Design the gear that sits on a micro servo and turns a camera through an equal gear, ±90°, with up to 0.177 N m either way.

Heights are from the outer face of the servo's cross horn, positive away from the servo. The horn's four arms span 14 mm, 4 wide and 1.4 thick; its hub is 6.9 across and reaches −3.8. The servo's output ends at −1.1, with a pilot 5 deep for a 2 × 7 tapping screw whose head is 3.8 × 1.6.

The mating gear stands 21.85 mm away: 19 teeth, module 1.15, 20°, 23.8 over the tips, teeth from −2.2 to +1.0. A frame plate begins at +2.0 and offers a 6.7 mm bore, 2.6 deep, to carry the tooth force. Under that plate a swelling comes down to +0.6 and a wall to +0.5, and the camera comes up to −3.4.

It works outdoors and may lie at 60 °C. We make 300 a year.

The horn already has the servo's fine spline, which a filament printer can't form, so the gear only has to hold the horn. A cross slot, as deep as the teeth are wide, leaves 0.2 mm of room round the arms. A rib on each flank of each arm crushes by 0.1 mm and takes out the play.

The teeth are 2.5 mm wide, from 0 to −2.5. That leaves 0.5 mm under the wall and 0.9 mm over the camera. They overlap the mating teeth by 2.2 mm, so 16 N at stall gives about 21 MPa at the root, against some 35 MPa for printed PETG. The roots are rounded by 0.3 mm.

Above the horn, a 10.4 mm hub, 1.5 thick, is clamped by the centre screw. The 6.4 mm journal on it runs in the plate's bore and hides the screw's head.

PETG also stands 60 °C. The gear prints on its journal with support under the teeth, so the horn's seat comes out as a clean top face.

CAD program (CadQuery, mm):

```python
"""Drive gear. The teeth's face toward the gear plate is z = 0."""

from math import acos, cos, degrees, hypot, pi, radians, sin, tan
import cadquery as cq

LEAD_IN = 0.3
RIB_D, RIB_TIP = 1.2, 0.8
CRUSH = 0.1  # on each rib
RIB_ROOM = 0.2  # between the ribs
M2_CLEAR = 2.2
PRESSURE_ANGLE = 20
ADDENDUM, DEDENDUM = 0.9, 1.15  # stub teeth, in modules
MODULE = 1.15
TEETH = 19  # on each gear
BACKLASH = 0.25
ROOT_FILLET = 0.3
TIP_D = 23.8  # of both gears; the contact ratio is 1.34
DRIVE_W = 2.5
DRIVE_HUB_D, DRIVE_HUB_H = 10.4, 1.5
JOURNAL_D, JOURNAL_L = 6.4, 2.6
HORN_HEAD_ROOM = 4.2
HORN_HUB_D = 6.9
HORN_SPAN = 14
HORN_ARM_W = 4
HORN_RIB_R = 5.8


def polar(r, angle):
    return r * cos(radians(angle)), r * sin(radians(angle))


def involute_gear(module, teeth, backlash, shift=0.0):
    """A spur gear with a tooth on +x. Each gear of a pair gives half of the backlash."""
    alpha = radians(PRESSURE_ANGLE)
    pitch = module * teeth / 2
    base = pitch * cos(alpha)
    root = pitch - module * (DEDENDUM - shift)
    tip = pitch + module * (ADDENDUM + min(shift, shift / 2))
    thickness = module * (pi / 2 + 2 * shift * tan(alpha)) - backlash / 2

    def half(r):
        roll = acos(min(base / r, 1))
        return degrees(thickness / 2 / pitch + tan(alpha) - alpha - tan(roll) + roll)

    start = max(base, root)
    middle = (start + tip) / 2
    step = 360 / teeth
    gear = cq.Workplane("XY").moveTo(*polar(root, -half(root)))
    for k in range(teeth):
        a = k * step
        if root < base:
            gear = gear.lineTo(*polar(base, a - half(base)))
        gear = (
            gear.threePointArc(polar(middle, a - half(middle)), polar(tip, a - half(tip)))
            .threePointArc(polar(tip, a), polar(tip, a + half(tip)))
            .threePointArc(polar(middle, a + half(middle)), polar(start, a + half(start)))
        )
        if root < base:
            gear = gear.lineTo(*polar(root, a + half(root)))
        gear = gear.threePointArc(polar(root, a + step / 2), polar(root, a + step - half(root)))
    return gear.close()


def open_gear(width):
    """The teeth of the two printed gears, with their roots rounded."""
    root = MODULE * (TEETH / 2 - DEDENDUM)
    return (
        involute_gear(MODULE, TEETH, BACKLASH)
        .extrude(-width)
        .edges("|Z")
        .filter(lambda e: hypot(e.Center().x, e.Center().y) < root + 0.1)
        .fillet(ROOT_FILLET)
        .intersect(cq.Workplane("XY").circle(TIP_D / 2).extrude(-width))
    )


def crush_rib(length):
    """A crush rib that runs down from z = 0, and ends in a lead-in."""
    return (
        cq.Workplane("XZ")
        .polyline([
            (0, 0),
            (RIB_D / 2, 0),
            (RIB_D / 2, RIB_TIP - length),
            (RIB_D / 8, -length),
            (0, -length),
        ])
        .close()
        .revolve(360, (0, 0, 0), (0, 1, 0))
    )


def horn(depth, room=0):
    plane = cq.Workplane("XY")
    return (
        plane.rect(2 * HORN_SPAN, HORN_ARM_W + 2 * room).extrude(-depth)
        .union(plane.rect(HORN_ARM_W + 2 * room, 2 * HORN_SPAN).extrude(-depth))
        .intersect(plane.circle(HORN_SPAN / 2 + room).extrude(-depth))
        .union(plane.circle(HORN_HUB_D / 2 + room).extrude(-depth))
    )


rib_y = (HORN_ARM_W + RIB_D) / 2 - CRUSH

# Cross slot for the SG90 horn, with a rib on each flank of each arm
gear = open_gear(DRIVE_W).cut(horn(DRIVE_W, RIB_ROOM))
rib = crush_rib(DRIVE_W)
for k in range(4):
    for way in (-1, 1):
        gear = gear.union(
            rib.translate((HORN_RIB_R, way * rib_y, 0)).rotate((0, 0, 0), (0, 0, 1), 90 * k)
        )

# The output's screw clamps the hub on the horn, and lies inside the journal
result = (
    gear.union(cq.Workplane("XY").circle(DRIVE_HUB_D / 2).extrude(DRIVE_HUB_H))
    .union(cq.Workplane("XY").circle(JOURNAL_D / 2).extrude(DRIVE_HUB_H + JOURNAL_L))
    .faces(">Z")
    .edges()
    .chamfer(LEAD_IN)
    .faces(">Z")
    .workplane(origin=(0, 0, 0))
    .cboreHole(M2_CLEAR, HORN_HEAD_ROOM, JOURNAL_L)
)
```
